On each arm of a drone, one of these covers sits above a 22 mm tube over a motor controller, and an identical one below it is a foot, which may take the whole craft's 87 N in a bad landing. With x outward along the tube and z away from its axis, the cover is held by two 2.2 mm tapping screws from a collar whose face is at z = 17, at x = 27, y = ±8.2; the collar also props the rim out to x = 33.6, and the motor's seat begins at x = 40. The tube rises 4° outward, so a level craft stands on the inner end of the foot's ridge, at x = −17. The controller, 46.3 × 21 mm, is screwed up against z = 17.7 at (−23, 0) and (20.2, ±10.2), with a heat sink 18 mm wide from x = 0.8 to 16.8 up to z = 25.2 and two capacitors inboard of it up to z = 26.9; its 19 W must leave in the propeller's downwash, and 24,000 covers are made a year.

One moulding has to be both a cooling hood and a foot. Glass-filled nylon, injection moulded with 1.3 mm walls, makes an open tray 61.5 mm long and about 13 mm deep, with a hipped roof that clears the capacitors.

Nine louvres each side of the ridge, 1.7 mm wide at 3 mm pitch, open about 18 × 1.7 × 9 = 275 mm² to the downwash. Their slots lean by 0.5 mm through the wall, so the mould's halves shut on a slant and need no slide.

For landings, a 1.1 mm spine runs under the ridge between two bulkheads. The inner end reaches down as a saddle, 0.1 mm off the tube and about 52 mm inboard of the two collar screws. In a level landing the blow comes at x = −17, and 44 / 52 = 85% of it goes straight into the tube. If the craft is tipped by about 3° to 14° towards the arm, it lands on the ridge's outer end, at x = 17, and 42 / 52 = 81% goes through the collar instead. Either way the blow falls between saddle and collar, so it presses the cover on and does not pry at the screws. Tipped further, the craft lands on the cover's nose, at x = 35, and does pry: over the end of the collar's props, 87 N pulls at the two screws with 87 × (35 − 33.6) / (33.6 − 27) = 18 N. Corners between roof, walls and ribs have a 0.7 mm radius to spread the stress. Five bosses with 1.8 mm pilot holes take the screws. Landing strength is to be tested.

CAD program (CadQuery, mm):

```python
"""Vented shell."""

import math
import cadquery as cq

KEEL = (-17, 29.7)
ST22_PILOT = 1.8
ST22_DEEP = 7.1
DRAFT = 1
TUBE_D = 22
SHELL_PLAN = [(-26.5, 2), (-20.5, 12.5), (23.5, 16.3), (35, 4.5)]
SHELL_RIM, SHELL_EAVE, SHELL_WALL, RIDGE_TO = 17, 26.5, 1.3, 17  # a hipped roof
LOUVRES, LOUVRE_X, LOUVRE_PITCH, LOUVRE_GAP, LOUVRE_LEAN, LOUVRE_Y = 9, -11.5, 3, 1.7, 0.5, (2, 11)  # a bank each side of the ridge
SHELL_POST, SHELL_BOSS = (27, 8.2), 4.8
SHELL_RIB, SPINE_Z, BULKHEAD_Z, BULKHEAD_X = 1.1, 25.6, 22, -18.9  # a spine under the ridge, and a bulkhead at each end of it, take a landing
SHELL_FILLET = 0.7  # in the corners of roof, walls and ribs
SADDLE_W, SADDLE_GAP = 13, 0.1  # the inner end runs on as a saddle, which spreads a landing over the tube
ESC_SEAT, ESC_INNER_SCREW, ESC_OUTER_SCREW = 17.7, -23, (20.2, 10.2)


def both_sides(half):
    """A closed outline from its half at +y."""
    return [(x, -y) for x, y in half] + half[::-1]


def inset(half, by):
    """The half outline with each edge moved inward by its own amount; the first and last amounts are for the ends."""
    line = [(half[0][0], 0), *half, (half[-1][0], 0)]
    edges = []
    for a, b, d in zip(line, line[1:], by):
        run = math.dist(a, b)
        nx, ny = (b[1] - a[1]) / run, (a[0] - b[0]) / run
        edges.append((nx, ny, nx * a[0] + ny * a[1] + d))
    return [((c * e - b * f) / (a * e - b * d), (a * f - c * d) / (a * e - b * d)) for (a, b, c), (d, e, f) in zip(edges, edges[1:])]


def slope(height, angle=DRAFT):
    return height * math.tan(math.radians(angle))


ESC_SCREWS = [(ESC_INNER_SCREW, 0), *both_sides([ESC_OUTER_SCREW])]


def roof(x, y, wall=0):
    """The height of the shell's long facets, or with a wall of the ceiling under them."""
    (x0, y0), (x1, y1) = SHELL_PLAN[1:3]
    flare = (y1 - y0) / (x1 - x0)
    pitch = (KEEL[1] - SHELL_EAVE) / (y0 + flare * (KEEL[0] - x0))
    return SHELL_EAVE + pitch * (y0 + flare * (x - x0) - abs(y)) - wall * math.hypot(1, pitch, pitch * flare)


def shell_body(wall=0, run_on=0):
    """The faceted tray, or with a wall the room in it; run_on takes its sides on below the rim."""
    body = (
        cq.Workplane("XY", origin=(0, 0, SHELL_RIM - run_on))
        .polyline(both_sides(inset(SHELL_PLAN, [wall - slope(run_on)] * 5)))
        .close()
        .extrude(SHELL_RIM + run_on, taper=DRAFT)
    )
    for a, b, x in zip(SHELL_PLAN, SHELL_PLAN[1:], (KEEL[0], KEEL[0], RIDGE_TO)):
        ridge = cq.Vector(x, 0, roof(x, 0))
        for side in (1, -1):
            start, end = (cq.Vector(u, side * v, SHELL_EAVE) - ridge for u, v in (a, b))
            facet = cq.Plane(origin=ridge, normal=end.cross(start) * side)
            body = body.cut(cq.Workplane(facet).workplane(offset=-wall).rect(200, 200).extrude(100))
    return body


def louvres(section):
    """A prism down the roof for each slot; section: (x from the slot's start, depth under the roof)."""
    (near, far), prisms = LOUVRE_Y, []
    for x in (LOUVRE_X + k * LOUVRE_PITCH for k in range(LOUVRES)):
        for side in (1, -1):
            points = [cq.Vector(x + u, side * near, roof(x + u, near, depth)) for u, depth in section]
            face = cq.Face.makeFromWires(cq.Wire.makePolygon(points, close=True))
            prisms.append(cq.Solid.extrudeLinear(face, cq.Vector(0, side * (far - near), roof(x, far) - roof(x, near))))
    return cq.Compound.makeCompound(prisms)


posts, tail, tall = both_sides([SHELL_POST]), SHELL_PLAN[0][0], SHELL_RIM

# drawn smaller all round and then grown, which rounds the corners between roof, walls and ribs
room = shell_body(SHELL_WALL + SHELL_FILLET, TUBE_D / 2)
for start, end, width, foot in [(tail, ESC_INNER_SCREW, 16, ESC_SEAT), (ESC_INNER_SCREW, ESC_OUTER_SCREW[0], SHELL_RIB, SPINE_Z),
                                *[(x - SHELL_RIB / 2, x + SHELL_RIB / 2, 40, BULKHEAD_Z) for x in (BULKHEAD_X, ESC_OUTER_SCREW[0])]]:
    grow = 2 * (SHELL_FILLET + slope(tall, DRAFT * 0.6))
    room = room.cut(
        cq.Workplane("XY", origin=((start + end) / 2, 0, foot - SHELL_FILLET + tall))
        .rect(end - start + grow, width + grow)
        .extrude(-tall, taper=DRAFT * 0.6)
    )
grown = room.solids().val().shell([], SHELL_FILLET).Solids()[0]
room = cq.Workplane(obj=cq.Solid.makeSolid(grown.outerShell()))
for places, foot in ((posts, SHELL_RIM), (ESC_SCREWS, ESC_SEAT)):
    for x, y in places:
        room = room.cut(cq.Solid.makeCone(SHELL_BOSS / 2, SHELL_BOSS / 2 + slope(tall, 0.6), tall, pnt=cq.Vector(x, y, foot)))

plan = both_sides(SHELL_PLAN)
saddle = (
    cq.Workplane("XY", origin=(0, 0, SHELL_RIM))
    .placeSketch(cq.Sketch().polygon(plan + plan[:1]).push([(tail, 0)]).rect(SADDLE_W, SADDLE_W, mode="i"))
    .extrude(-TUBE_D / 2, taper=DRAFT * 0.6)
    .cut(cq.Workplane("YZ", origin=(tail, 0, SADDLE_GAP)).circle(TUBE_D / 2).extrude(TUBE_D / 2, both=True))
)

shell = shell_body().union(saddle).cut(room)
for places, foot in ((posts, SHELL_RIM), (ESC_SCREWS, ESC_SEAT)):
    shell = shell.cut(cq.Workplane("XY", origin=(0, 0, foot)).pushPoints(places).circle(ST22_PILOT / 2).extrude(ST22_DEEP))
slant = [(LOUVRE_LEAN * (1 - depth / SHELL_WALL), depth) for depth in (SHELL_WALL + 0.2, -0.2)]
shell = shell.cut(louvres(slant + [(u + LOUVRE_GAP, depth) for u, depth in slant[::-1]]))

result = shell
```
